The left leg of a toy robot is a hollow shin that needs closing from below. The same part must clip the two legs together when the toy is a car.

Datum: seam plane z 0, car's middle plane y 0, screw axis x 0; x forward, z up.

- Shin rim: x -13.6 to 11.3, y 0.1 to 12.8, wall 1.6. One 2 x 6 screw at y 6.4, its head below. The shin's boss, 4.1 across, stands 0.6 below the seam.
- The shin's inner wall has an opening 4.6 wide at x -5.6, z 0 to 2.5.
- The right leg's wall lies at y -0.1 to -1.7, with a slot 3.74 wide at the same x and height, chamfered at its mouth.
- A tab and a catch of the car's side slide in just above your outer rim, x -8.1 to 1.0, sometimes 2 degrees off.
- Room: down to z -13, out to y 16.4, but only to y 13.0 at x -2.8 to 0.8 from z -2 up, where two gussets carry the tab. The foot's heel swings up under the rear end, as far as x -11, z -3.4.

The clip must hold harder than the side's 8 N catch, yet part below 15 N. Make 100,000 a year.

ABS is stiff enough for the calf and can flex briefly for a clip, so one moulding does both jobs.

The calf is a drafted tray with 1.6 mm walls, 11 mm deep. Two cross ribs rise 1.4 mm past the seam between the shin's walls and keep the rim in line, so one screw is enough. A recess takes the shin's boss, and the screw's head is sunk from below.

The clip is two prongs that stand above the seam and reach through the shin's opening. They root at y 4.3, behind a well in the inner wall, which gives each about 6 mm of free length before its barb. A prong rooted in the wall itself would be too short to bend. The barbs measure 4.2 mm across, so each closes by 0.23 mm in the 3.74 mm slot. Their backs slope, so a pull releases them. I estimate 11 N, to be tested.

The outer rim is chamfered to guide the tab in.

The part in build123d (millimetres):

```python
"""Left shin cover. Its inner wall steps back for the two prongs that clip the legs together.

Drawn in the car's frame: the brief's datum, screw axis and seam, lies at x -29, z 16."""

import math
from build123d import *

WALL = 1.6
DRAFT = 0.6
CLEAR_D = 2.3
BOSS_D = 4.2
RECESS_D = 4.3
SCREW_SEAT = 1  # under each head, which leaves 5 of the screw in its boss
SPIGOT = 0.6  # a screw boss enters its mate so far
TAB_X = (-32, -28)
TAB_SLOT_H = 1.8
MOUTH = 0.8
CATCH_X = (-37.1, -32.9)
TAB_SLOT_X = (CATCH_X[0] - 0.1, TAB_X[1] + 0.4)
SPINE_Z = 16  # height of waist, hips and knees
HIP = (6.5, 5.6, SPINE_Z)
THIGH_L = 20
KNEE_X = HIP[0] - THIGH_L
THIGH_R = 4.1
SHIN_Y = (0.1, 12.8)
SHIN_END_X = -42.6
SHIN_WALL = 1.6
CALF_X = KNEE_X - THIGH_R - 0.15
CALF_Z = 5
SHIN_SCREW = (-29, 6.4)
CLIP_X, CLIP_ROOT_Y, CLIP_H = -34.6, 4.3, 2.4  # two prongs of the left calf snap into the right shin, and hold harder than a shell's catch
CLIP_PRONG = [(0.6, CLIP_ROOT_Y), (1.9, CLIP_ROOT_Y), (1.8, -1.7), (2.1, -1.9), (2.1, -2.2), (1.3, -3.4), (0.7, -3.4)]  # with a 56 degree barb
CLIP_SLOT_X, CLIP_WELL_X = (CLIP_X - 1.87, CLIP_X + 1.87), (CLIP_X - 2.3, CLIP_X + 2.3)


def outline(corners, normal):
    """A flat face through corners (point, radius), looking along normal."""
    face = Face(Wire.make_polygon([p for p, _ in corners]))
    for point, radius in corners:
        if radius:
            face = face.fillet_2d(radius[0], [face.vertices().sort_by_distance(point)[0]])
    return face if face.normal_at().dot(Vector(normal)) > 0 else -face


def side_view(y, points):
    """Points (x, z) or (x, z, corner radius), looking along +y."""
    return outline([((p[0], y, p[1]), p[2:]) for p in points], (0, 1, 0))


def plan_view(z, points):
    return outline([((p[0], p[1], z), p[2:]) for p in points], (0, 0, 1))


def disc(centre, axis, d):
    return Face(Wire.make_circle(d / 2, Plane(centre, z_dir=axis.direction)))


def oblong(u0, u1, v0, v1, *radius):
    return [(u0, v0, *radius), (u1, v0, *radius), (u1, v1, *radius), (u0, v1, *radius)]


def drafted(face, length, angle=DRAFT):
    """A prism that narrows away from its face; a negative length goes behind the face."""
    way = face.normal_at() * math.copysign(1, length)
    prism = Solid.extrude(face, way * abs(length))
    return prism.draft([f for f in prism.faces() if abs(f.normal_at().dot(way)) < 0.01], Plane(face.center(), z_dir=way), angle)


def under(solid, *planes):
    """What is left of a solid behind all these planes."""
    for plane in planes:
        solid = solid.split(plane, Keep.BOTTOM)
    return solid


def shin_plan(inset=0.0):
    """The outline that shin and cover share."""
    y0, y1 = SHIN_Y[0] + inset, SHIN_Y[1] - inset
    return [(SHIN_END_X + inset, y0), (-21 - inset / 3, y0), (CALF_X - inset, y0 + 2.2 - inset / 2), (CALF_X - inset, y1 - 3.2 + inset / 2), (-21.5 - inset / 3, y1), (SHIN_END_X + inset, y1, 0.6)]


def shin_slots():
    """The slots in the seam of shin and cover, each with a chamfered mouth: outside for the shell, inside for the other leg."""
    slots = []
    for span, floor, roof_h, face, way in ((TAB_SLOT_X, 0, TAB_SLOT_H, SHIN_Y[1], 1), (CLIP_SLOT_X, -0.1, CLIP_H + 0.1, SHIN_Y[0], -1)):
        throat = side_view(face - way * MOUTH, oblong(*span, SPINE_Z + floor, SPINE_Z + roof_h))
        slots += [Solid.extrude(throat, (0, -way * (SHIN_WALL - MOUTH + 0.08), 0)), drafted(throat, way * (MOUTH + 0.1), -45)]
    return slots


def calf(inset):
    slopes = Plane((SHIN_END_X, 0, SPINE_Z - 0.4), z_dir=(-1.1, 0, -1)), Plane((-21.5, 0, CALF_Z), z_dir=(0.9, 0, -1))
    return under(drafted(plan_view(SPINE_Z, shin_plan(inset)), CALF_Z + inset - SPINE_Z, 1), *(p.offset(-inset) for p in slopes))


def calf_cover():
    """What the two calves share, given for the left."""
    with BuildPart() as cover:
        add(calf(0))
        add(calf(SHIN_WALL), mode=Mode.SUBTRACT)
        for x, foot in ((-23.2, CALF_Z + 1), (-38, SPINE_Z - 4.1)):  # cross ribs, which rise between the shin's walls
            add(drafted(plan_view(foot, oblong(x - 0.65, x + 0.65, SHIN_Y[0] + 1, SHIN_Y[1] - 1)), SPINE_Z - foot - 0.1, 0.5))
            add(drafted(plan_view(SPINE_Z - 0.1, oblong(x - 0.55, x + 0.55, SHIN_Y[0] + SHIN_WALL + 0.1, SHIN_Y[1] - SHIN_WALL - 0.1)), 1.5, 1))
        add(drafted(disc((*SHIN_SCREW, CALF_Z + 1), Axis.Z, 6.7), SPINE_Z - CALF_Z - 1))
        extrude(disc((*SHIN_SCREW, SPINE_Z), Axis.Z, BOSS_D + 0.1), -SPIGOT, mode=Mode.SUBTRACT)
        extrude(disc((*SHIN_SCREW, SPINE_Z), Axis.Z, CLEAR_D), -3, mode=Mode.SUBTRACT)
        add(drafted(disc((*SHIN_SCREW, CALF_Z), Axis.Z, RECESS_D + 0.1), SPINE_Z - SPIGOT - SCREW_SEAT - CALF_Z), mode=Mode.SUBTRACT)
        add(shin_slots(), mode=Mode.SUBTRACT)
    return cover.part


(x0, x1), top = CLIP_WELL_X, SPINE_Z + CLIP_H
with BuildPart() as cover:
    add(calf_cover())
    screw_way = Solid.extrude(disc((*SHIN_SCREW, CALF_Z), Axis.Z, RECESS_D + 1), (0, 0, SPINE_Z - CALF_Z))
    add(drafted(plan_view(CALF_Z, oblong(x0 - 1.4, x1 + 1.5, -1, CLIP_ROOT_Y + WALL)), SPINE_Z - CALF_Z).cut(screw_way) & calf(0))
    add(drafted(plan_view(SPINE_Z + 0.01, oblong(x0, x1, -1, CLIP_ROOT_Y)), CALF_Z - 1 - SPINE_Z, -DRAFT), mode=Mode.SUBTRACT)
    extrude(plan_view(SPINE_Z, oblong(x0, x1, CLIP_ROOT_Y, CLIP_ROOT_Y + WALL - 0.15)), CLIP_H)
    for way in (1, -1):
        extrude(plan_view(SPINE_Z, [(CLIP_X + way * x, y) for x, y in CLIP_PRONG]), CLIP_H)
    split(bisect_by=Plane((0, CLIP_PRONG[4][1], top), z_dir=(0, -0.6, 1)), keep=Keep.BOTTOM)  # lead-in

result = cover.part
```
